The underside of an analyser of up to 15 kg needs a closing panel that also carries its four feet, 150 a year. From the case's front left corner, x to the right and y back, the case is 449 × 435 mm; its side walls have their outer faces at x 1.5 and 447.5, corner trims cover 9 mm of the front and rear and 37 mm of each side, and cross rails 12 mm wide rest on the panel at y 18, 90, 232 and 417, the first and last with M3 threads at x 25.5 and 423.5. The feet take M4 screws at x 40 and 409, y 60 and 325, and cooling air must enter below the chassis' slots at x 247 to 407, y 185 to 225, without letting fingers through.

Each foot pushes up with about 37 N between two rails. At the rear those are 185 mm apart, and a flat strip of 1.5 mm aluminium, 100 mm wide, would give some 2.5 mm there. So the sheet is folded up on both sides. The flanges are 13 mm high and 40 mm from the feet, and they stiffen the edge far more than a thicker sheet would. They also lap the side walls on the outside and hide the gap. They stand 447 mm apart inside, which leaves 0.5 mm of play at each wall. At 446 mm, exactly the width over the side walls, there would be none for the bends' tolerance or for paint. The coats on wall and flange take some 0.15 mm a side, and a bend may lie 0.25 mm out, 0.4 mm together. The panel is therefore 450 mm wide, and each flange stands 0.5 mm proud of the corner trims.

The flanges run only between the corner trims. In front and behind, the sheet goes on as a flat tongue, stepped in to pass between the trims and out to the full 435 mm.

It is laser-cut and bent from 5052, which takes an inside radius of one thickness. The feet's threads are nuts pressed into the sheet, since 1.5 mm can't hold an M4 thread. Twelve slots, 6 × 40 mm, let the air in. Four M3 screws into the end rails release the panel.

The part in CadQuery (millimetres):

```python
"""Case floor. x and y run as in the brief; z points up, and z = 0 lies 6 mm below the panel's underside."""

import cadquery as cq

CLEARANCE = {2: 2.4, 2.5: 2.9, 2.9: 3.3, 3: 3.4, 4: 4.5, 5: 5.5}
CLINCH_HOLE = {3: 4.2, 4: 5.4}
SHEET = 1.5  # covers and carriers, bent at an inside radius of one thickness
CASE_FEET = [(x, y) for x in (40, 409) for y in (60, 325)]
CASE_W, CASE_D, CASE_Z = 449, 435, (6, 183)
TRIM_L = 37
TRIM_W = 9
RETURN_H = 13
FLANGE_PLAY = 0.5  # between each flange and its side wall, for paint and the bend's tolerance
CROSS_RAIL = 12
PANEL_Y = 12
SKIN_SCREWS_X = (-199, 199)
CASE_MIDDLE = CASE_W / 2
RAIL_Y = (PANEL_Y + CROSS_RAIL / 2, CASE_D - PANEL_Y - CROSS_RAIL / 2)


def slab(x, y, z):
    """A box between three pairs of coordinates."""
    return cq.Workplane("XY", origin=(x[0], y[0], z[0])).box(x[1] - x[0], y[1] - y[0], z[1] - z[0], centered=False)


# folded over the sides between the trims, with a tongue at each end
left, right = -FLANGE_PLAY, CASE_W + FLANGE_PLAY
fold_y = (TRIM_L + 0.3, CASE_D - TRIM_L - 0.3)
z = (CASE_Z[0], CASE_Z[0] + SHEET)
top = CASE_Z[0] + RETURN_H

outside = slab((left, right), fold_y, (z[0], top)).edges("|Y and <Z").fillet(2 * SHEET)
inside = slab((left + SHEET, right - SHEET), fold_y, (z[1], top)).edges("|Y and <Z").fillet(SHEET)
floor = (
    outside.cut(inside)
    .union(slab((2 * SHEET + 0.2, CASE_W - 2 * SHEET - 0.2), (PANEL_Y - 1.7, CASE_D - PANEL_Y + 1.7), z))
    .union(slab((TRIM_W + 0.3, CASE_W - TRIM_W - 0.3), (0, CASE_D), z))
)

underside = cq.Workplane("XY", origin=(0, 0, CASE_Z[0]))
skin_screws = (
    underside.pushPoints([(CASE_MIDDLE + x, y) for x in SKIN_SCREWS_X for y in RAIL_Y])
    .circle(CLEARANCE[3] / 2)
    .extrude(SHEET)
)
vents = (
    underside.pushPoints([(250 + 14 * k, 205) for k in range(12)])
    .rect(6, 40)
    .extrude(SHEET)
    .edges("|Z")
    .fillet(2.9)
)
case_foot_screws = underside.pushPoints(CASE_FEET).circle(CLINCH_HOLE[4] / 2).extrude(SHEET)

result = floor.cut(skin_screws).cut(vents).cut(case_foot_screws)
```
